The rover's top deck carries sensors, sockets and 5 kg of the user's equipment; 300 a year, indoors.

Positions are x toward the rear and y to the right, from the rover's centre. M3 standoffs support it at (±78, ±88). M3 screws hold these:
- lidar posts at x 42 and 85, y ±21.5
- autopilot plate at (-42, -30), (-27, -30), (-71.5, 60), (21.5, 60)
- camera bracket at x -66, y -32 and -6

Panel sockets hang below at y = -66, each with two M3 30 mm apart across the rover: HDMI at x -30 (6 x 15 mm), network at -9 (14.5 x 17), USB at 16 and 37 (7 x 14.5).

The lidar's lead and plug pass down near (20, -30), the autopilot's leads near (-68, 72). A 5 mm lead is clipped under (-3, -32); the clip's M4 screw is 10.5 mm to the right of it, at (-3, -21.5). The camera's back is at x = -78, below the deck.

Most of what the deck holds is screwed to it from above or below, so it can stay flat: a laser-cut plate, 180 x 200 x 1.5 mm, tumbled and powder coated. As nothing is bent, I can use 6061-T6, which is stronger than bending grades but would crack in a tight fold.

The plate reaches 12 mm past the standoffs all round. With 49 N spread over it the stress is only about 15 MPa, but the middle sags by 1 to 2 mm, which can tilt the lidar. Heavy loads should therefore sit near the standoffs.

M3 holes are 3.4 mm. The sockets' windows are 0.6 mm larger than their shells. The lidar's lead gets a slot of 30 x 16 mm, long enough for its plug, and the autopilot's leads a 12 mm hole; both take rubber grommets. The lead clip has a clinch nut, in a 5.4 mm hole, so that it can be screwed from below. Four more 3.4 mm holes lie on the left side.

The model, in build123d:

```python
"""Deck."""

from build123d import *

SIDES = (-1, 1)
ALU = 1.5
CLEAR = {2.5: 2.9, 3: 3.4, 4: 4.5}
CLINCH_HOLE = {2.5: 4.2, 3: 4.2, 4: 5.4}
DECK_SIZE = (180, 200)
STANDOFF_AT = (78, 88)
PORT_Y = -66
PORT_SCREWS = 30
PORTS = {"HDMI": ([-30], (6, 15), 1.5), "Network": ([-9], (14.5, 17), 1.2), "USB": ([16, 37], (7, 14.5), 3.5)}  # x, shell, height over the deck
SPARE_HOLES = [(-49, 73), (-42, 73), (47, 73), (55, 73)]
LEAD_SLOT = (20, -30)
LEAD_SLOT_SIZE = (30, 16)
LEAD_HOLE = (-68, 72)
LEAD_HOLE_D = 12
CLIP_AT = (-3, -32)
CLIP_REACH = 10.5
LIDAR_X = 63.5
LIDAR_POSTS = 43
MOUNT_AT = (-25, 12)
MOUNT_POSTS = [(-17, -42), (-2, -42), (-46.5, 48), (46.5, 48)]
CAMERA_X = -90.5
CAMERA_Y = -19
CAMERA_SIZE = (108, 24.5, 12.5)
CAMERA_ARM = 12
CAMERA_BOLTS = 26


def grid(size):
    return [(i * size[0] / 2, j * size[1] / 2) for i in SIDES for j in SIDES]


with BuildPart() as deck:
    with BuildSketch():
        RectangleRounded(*DECK_SIZE, 1)
        for places, shell, _ in PORTS.values():
            with Locations(*[(x, PORT_Y) for x in places]):
                RectangleRounded(shell[0] + 0.6, shell[1] + 0.6, 0.6, mode=Mode.SUBTRACT)
                with GridLocations(0, PORT_SCREWS, 1, 2):
                    Circle(CLEAR[3] / 2, mode=Mode.SUBTRACT)
        with Locations(grid((2 * STANDOFF_AT[0], 2 * STANDOFF_AT[1])) + [(x, -y) for x, y in SPARE_HOLES]):
            Circle(CLEAR[3] / 2, mode=Mode.SUBTRACT)
        with Locations((LIDAR_X, 0)), Locations(grid((LIDAR_POSTS, LIDAR_POSTS))):
            Circle(CLEAR[3] / 2, mode=Mode.SUBTRACT)
        with Locations(MOUNT_AT), Locations(MOUNT_POSTS):
            Circle(CLEAR[3] / 2, mode=Mode.SUBTRACT)
        with Locations((CAMERA_X + CAMERA_SIZE[2] + CAMERA_ARM, CAMERA_Y)), GridLocations(0, CAMERA_BOLTS, 1, 2):
            Circle(CLEAR[3] / 2, mode=Mode.SUBTRACT)
        with Locations(LEAD_SLOT):
            SlotOverall(*LEAD_SLOT_SIZE, mode=Mode.SUBTRACT)
        with Locations(LEAD_HOLE):
            Circle(LEAD_HOLE_D / 2, mode=Mode.SUBTRACT)
        with Locations((CLIP_AT[0], CLIP_AT[1] + CLIP_REACH)):
            Circle(CLINCH_HOLE[4] / 2, mode=Mode.SUBTRACT)
    extrude(amount=ALU)

result = deck.part
```
